The left pincer of a toy scorpion swings loosely. When the toy walks into a wall, the pincer gives way and guides the nose aside. Datum: the centre of its post on the deck; x outward, y rearward, in mm.

The post is 1.8 in diameter. Round it the cover leaves 2.4 of height above the deck, and is open outward and forward. Two fixed stops, 2.0 across and 1.5 high, stand at (−2.8, 1.8) and (−0.1, −3.3). They should limit the swing to 25° each way. The tip belongs about 15 outboard and 22 ahead of the post, and a curved claw shape is wanted.

The toy weighs 45 g and walks at under 0.1 m/s, but it also falls off tables. Tinted, see-through, no sharp tip. 300,000 a year.

A claw that meets walls and floors needs toughness more than stiffness, so it is tinted PC, moulded in one piece.

The eye has a 2.0 mm hole, which turns freely on the post. It is 2.1 mm thick and so has 0.3 mm of height to spare. A finger 1.8 mm wide points between the two stops and meets one at each end of the ±25° swing.

From the eye a tab rises into the curved blade, which narrows from 6.2 mm to 1.7 mm. Its widest line is level, and the mould parts there. The thick half would sink if solid, so it is cored from below. The slender half stays solid. Two small teeth sit on the inner edge, and the tip's edges are rounded by 0.3 mm.

The part in CadQuery (millimetres):

```python
"""Left pincer."""

import math
import cadquery as cq

DECK_Z = 21.4
PINCER_POST_D = 1.8
PINCER_EYE_D = 4.2
PINCER_Z, PINCER_WAIST_Z = DECK_Z + 0.1, 23.6
PINCER_ROWS = [(7, -1.2, 52, 6.2, 27.3, 21.7), (10.6, -5.1, 37, 5.6, 27.8, 22.3), (13.6, -10.4, 22, 4.1, 27.5, 22.8),
               (15, -16.1, 4, 2.9, 26.5, 23), (14.8, -22, -8, 1.7, 25.1, 23.1)]
PINCER_TEETH = [(13.7, -16.2), (14, -19)]
FINGER_WAY = 208
FINGER_W = 1.8


def polar(r, angle):
    return cq.Vector(r * math.cos(math.radians(angle)), r * math.sin(math.radians(angle)), 0)


def pincer_section(x, y, heading, width, top, under, ridge=0.38, keel=0.86):
    w = width / 2
    points = [(-w * keel, under), (w * keel, under), (w, PINCER_WAIST_Z), (w * ridge, top), (-w * ridge, top), (-w, PINCER_WAIST_Z)]
    plane = cq.Plane((x, y, 0), polar(1, heading), polar(1, heading - 90))
    return cq.Workplane(plane).polyline(points).close().val()


def pincer_hollow():
    """The thick half of the blade is cored from below; the core's end faces lean in."""
    sections = []
    for (x, y, heading, width, top, _), lean in zip(PINCER_ROWS, (1, 0, -1)):
        at = cq.Vector(x, y, PINCER_WAIST_Z) + polar(0.7 * (lean > 0), heading - 90)
        low, high, w = PINCER_Z - 0.5 - PINCER_WAIST_Z, top - 1.5 - PINCER_WAIST_Z, width / 2 - 1.35
        section = (
            cq.Workplane(cq.Plane(at, polar(1, heading), polar(1, heading - 90)))
            .transformed(rotate=(2 * lean, 0, 0))
            .polyline([(-w - 0.08, low), (w + 0.08, low), (w, 0), (0.45, high), (-0.45, high), (-w, 0)])
            .close()
        )
        sections.append(section.val())
    return cq.Workplane(obj=cq.Solid.makeLoft(sections))


def make_left_pincer():
    """Drawn about its post's axis, with the deck at z = 21.4 (DECK_Z), not at 0."""
    x, y, *_ = PINCER_ROWS[0]
    way = math.degrees(math.atan2(y, x))
    blade = cq.Workplane(obj=cq.Solid.makeLoft([pincer_section(*row) for row in PINCER_ROWS]))
    blade = blade.faces("<Y").edges().fillet(0.3)
    ramp = polar(4, way)
    neck = cq.Solid.makeLoft(
        [pincer_section(ramp.x, ramp.y, 90 + way, 3.4, PINCER_WAIST_Z + 0.3, PINCER_Z, 0.8, 0.95), pincer_section(*PINCER_ROWS[0])],
        True,
    )

    # eye, tab and the finger that meets the stops
    base = cq.Workplane("XY", origin=(0, 0, PINCER_Z))
    height = PINCER_WAIST_Z - PINCER_Z
    eye = cq.Workplane("XY", origin=(0, 0, PINCER_Z)).circle(PINCER_EYE_D / 2).extrude(height)
    tab = (
        cq.Workplane("XY", origin=(0, 0, PINCER_Z))
        .center(2.3, 0)
        .rect(4.6, 3)
        .extrude(height)
        .rotate((0, 0, 0), (0, 0, 1), way)
    )
    finger = (
        cq.Workplane("XY", origin=(0, 0, PINCER_Z))
        .center(2, 0)
        .slot2D(4, FINGER_W)
        .extrude(height)
        .rotate((0, 0, 0), (0, 0, 1), FINGER_WAY)
    )
    pincer = blade.union(neck).union(eye.union(tab).union(finger))

    pincer = (
        pincer.copyWorkplane(base.workplane(invert=True))
        .pushPoints([(0, 0)])
        .cskHole(PINCER_POST_D + 0.2, PINCER_POST_D + 0.6, 90, depth=3)
    )
    teeth = cq.Workplane("XY", origin=(0, 0, PINCER_WAIST_Z)).pushPoints(PINCER_TEETH).sphere(0.6)
    return pincer.union(teeth).cut(pincer_hollow())


result = make_left_pincer()
```
